- Holds a magnetic code ring on the rear end of a motor shaft, at an exact distance from a sensor.
- Datum: the ring's read face, forward positive. The sensor lies 0.4 behind it, at radius 13.5.
- Code ring: bore 20, 34.5 outside, 1.5 thick, bonded on.
- Shaft: 17.98 outside, 15 bore, its end at 1.75. It has a flat, 0.3 deep and 3 long, centred at 4.
- The stack of parts scatters by 0.16 mm, so the distance is set on a feeler at assembly and then locked from the side.
- A 12.98 mm tube stands in the centre and turns at another speed.
- Behind: a sleeve fixed on that tube, 17 outside and 13 bore, its end at -0.35. A hub that comes loose must meet it before the ring meets the sensor.
- In front: a fixed opening of 28 mm from 5.65 on, and a bearing at 8.65.
- Up to 4,050 rpm, with no load but its own inertia.
- Make 500 a year.

The scatter is nearly half the sensor gap, so the hub slides on the shaft and is locked by a radial M2.5 set screw on the flat.

It is turned from 6061 in one chucking, with the shaft seat, the stop and the ring's pilot together so that the ring runs true, then parted off and faced. The ring sits on a 19.96 pilot, 1.5 long, against a 26 mm collar. The collar is 5 long and takes a 4 mm set screw wholly inside its outline; it enters the 28 mm opening with 1 mm to spare.

Under the ring the bore narrows from 18 to 15. This lip stops on the shaft's end when the hub is first pushed on, and stands 0.25 off it in the set position, enough for the 0.16. Its rear face is flush with the ring's, so as drawn a loose hub meets the sleeve 0.05 before the ring would reach the sensor. A pilot 0.1 short, which general tolerances allow, would undo that, so its length must be held between 1.5 and 1.55, and each bonded ring gauged to stand less than 0.05 proud of the hub. The hub is 6.5 long and ends 2.15 short of the bearing.

The model, in CadQuery:

```python
"""Motor encoder hub."""

import cadquery as cq

SEAM = 0.2
EDGE = 0.3
PLAY = 0.04  # the ring's bonded seat, the middle of H7/f7 at 20 mm
M25 = 2.5
CODE_RING = (20, 34.5, 1.5)
HUB_D = 26
HUB_COLLAR_L = 5
SET_SCREW_AT = CODE_RING[2] + HUB_COLLAR_L / 2
SHAFT_BORE = 15
SHAFT_END_D = 18

HUB_PILOT_D = CODE_RING[0] - PLAY

pilot = (
    cq.Workplane("XY")
    .circle(HUB_PILOT_D / 2)
    .circle(SHAFT_BORE / 2)
    .extrude(CODE_RING[2])
    .faces("<Z")
    .edges()
    .chamfer(SEAM)
)

collar = (
    cq.Workplane("XY", origin=(0, 0, CODE_RING[2]))
    .circle(HUB_D / 2)
    .circle(SHAFT_END_D / 2)
    .extrude(HUB_COLLAR_L)
    .faces(">Z")
    .edges()
    .chamfer(EDGE)
    .faces("<Z")
    .edges(cq.selectors.RadiusNthSelector(-1))
    .chamfer(SEAM)
)

# M2.5 for the set screw
set_screw = cq.Workplane("YZ").center(0, SET_SCREW_AT).circle(M25 / 2).extrude(HUB_D)

result = pilot.union(collar).cut(set_screw)
```
